Driven pulley on the input shaft of a small reducer in a robot's wrist.
- Shaft: 8 mm diameter, 11 mm long from a 12 mm shoulder, which is the datum. It has a 2 × 2 × 10 mm parallel key and an M3 thread in its end for a 12 mm washer.
- The reducer's stationary case lies 1 mm behind the shoulder.
- Belt: HTD 3M, 9 mm wide, its middle 7 mm from the shoulder.
- The motor's pulley has 32 teeth and flanges; the ratio is 1 to 1.
- Peak torque 0.8 N m, at up to 6250 rpm in both directions.
- The belt goes on from the side, after the pulley.
- Low inertia matters, as the wrist reverses at every corner of a weld.
- Yearly need: 400.

A 1 to 1 ratio fixes 32 teeth. What remains is to hold the pulley firmly and keep it light, so I turn it from 6061-T6 bar, mill the grooves and broach the keyway.

At 0.8 N m the key pushes with 0.8/0.004 = 200 N. Its straight flank, 8 mm long and about 0.8 mm high in the hub, then presses the aluminium with 31 MPa, which it bears without a steel bush.

A 20 mm hub, 2.2 mm long, sits against the shoulder and holds the toothed part clear of the stationary case. The teeth are 9.6 mm wide for the 9 mm belt, without flanges, so the belt slides on. The whole pulley is 11.8 mm long on an 11 mm shaft: the end washer therefore bears on the pulley and clamps it to the shoulder.

The part in CadQuery (millimetres):

```python
"""Bend pulley."""

import math
import cadquery as cq

LEAD_IN = 0.6  # chamfer of bores and spigots
KEYWAY = {2: (1.2, 1), 5: (3, 2.3), 6: (3.5, 2.8)}  # DIN 6885: depth in the shaft, in the hub

shaft = 8
key = 2

BELT_PITCH = 3
PITCH_LINE = 0.381
GROOVE_W = 2
GROOVE_DEPTH = 1.28
PULLEY_FACE = 9.6

teeth = 32
large_reach = 7  # from the hub's end to the belt's middle
PULLEY_5_HUB = 20


def pitch_r(teeth):
    return teeth * BELT_PITCH / (2 * math.pi)


start = large_reach - PULLEY_FACE / 2
height = start + PULLEY_FACE
r = pitch_r(teeth) - PITCH_LINE
slot = 3 * GROOVE_W  # runs out past the rim

# Round-bottomed grooves, one of them on +x.
rim = (
    cq.Workplane("XY", origin=(0, 0, start))
    .circle(r)
    .extrude(PULLEY_FACE)
    .polarArray(r - GROOVE_DEPTH + slot / 2, 0, 360, teeth)
    .slot2D(slot, GROOVE_W)
    .cutBlind(PULLEY_FACE)
)

pulley = (
    cq.Workplane("XY")
    .circle(PULLEY_5_HUB / 2)
    .extrude(start)
    .union(rim)
    .faces("<Z")
    .workplane()
    .hole(shaft)
    .faces("<Z")
    .edges(cq.selectors.RadiusNthSelector(0))
    .chamfer(LEAD_IN)
)

# The hub's keyway, toward +x.
keyway = cq.Workplane("XY").box(shaft / 2 + KEYWAY[key][1], key, height, centered=(False, True, False))

result = pulley.cut(keyway)
```
